Behind the joint of a pair of adjustable pliers, a washer keeps the sliding arm from lifting off. Its front face seats on the end of the pivot's shoulder, which is 7.7 mm round with two flats 6 mm apart. A soft 5 mm tail goes on through the washer and has to hold it for good, ending flush. The washer slides along a flat land 13.7 mm wide, with a slot 7.8 mm wide down its middle, and should not overhang the land. Up to 4,100 N crosses the joint between arms whose middles are 4.7 mm apart, which tries to tip the pivot and pry the washer up. No more than 2 mm may stand behind the shoulder. Expect damp and oil, and a run of 50,000 a year.

A 13 mm disc bears on 2.6 mm of land at each side of the slot and stays 0.35 mm inside the land's edges. It is 1.5 mm thick, within the 2 mm allowed.

The bore is 5.2 mm, so the tail drops in with 0.1 mm all round. It is also smaller than the 6 mm across the pivot's flats, which leaves 0.4 mm of seat on the shoulder even there.

A 90° countersink opens to 7 mm at the back. The soft tail is spun into it and ends flush, and the cone holds the washer against prying. The countersink is 0.9 mm deep, leaving 0.6 mm of straight bore, so the front edge is not a knife edge.

C45 strip suits a progressive die, which pierces, countersinks and blanks it at this volume. The washer is then hardened, because it slides under load, and zinc plated against rust. Straight after plating it is baked for several hours at about 200 °C, as hydrogen from the plating bath could otherwise crack the hardened steel under load.

The part in FreeCAD (millimetres):

```python
"""Washer. z = 0 is the face that seats on the pivot's shoulder."""

import FreeCAD as App
import Part
from FreeCAD import Vector

WASHER_D, WASHER_BORE, WASHER_T = 13, 5.2, 1.5  # hardened and countersunk
SPUN_D = 7

washer = Part.makeCylinder(WASHER_D / 2, WASHER_T)
bore = Part.makeCylinder(WASHER_BORE / 2, WASHER_T + 2, Vector(0, 0, -1))

# 90 degree countersink: the cone is as deep as its radius
sink = Part.makeCone(0, SPUN_D / 2, SPUN_D / 2, Vector(0, 0, WASHER_T - SPUN_D / 2))

result = washer.cut(bore).cut(sink)
Part.show(result)
```
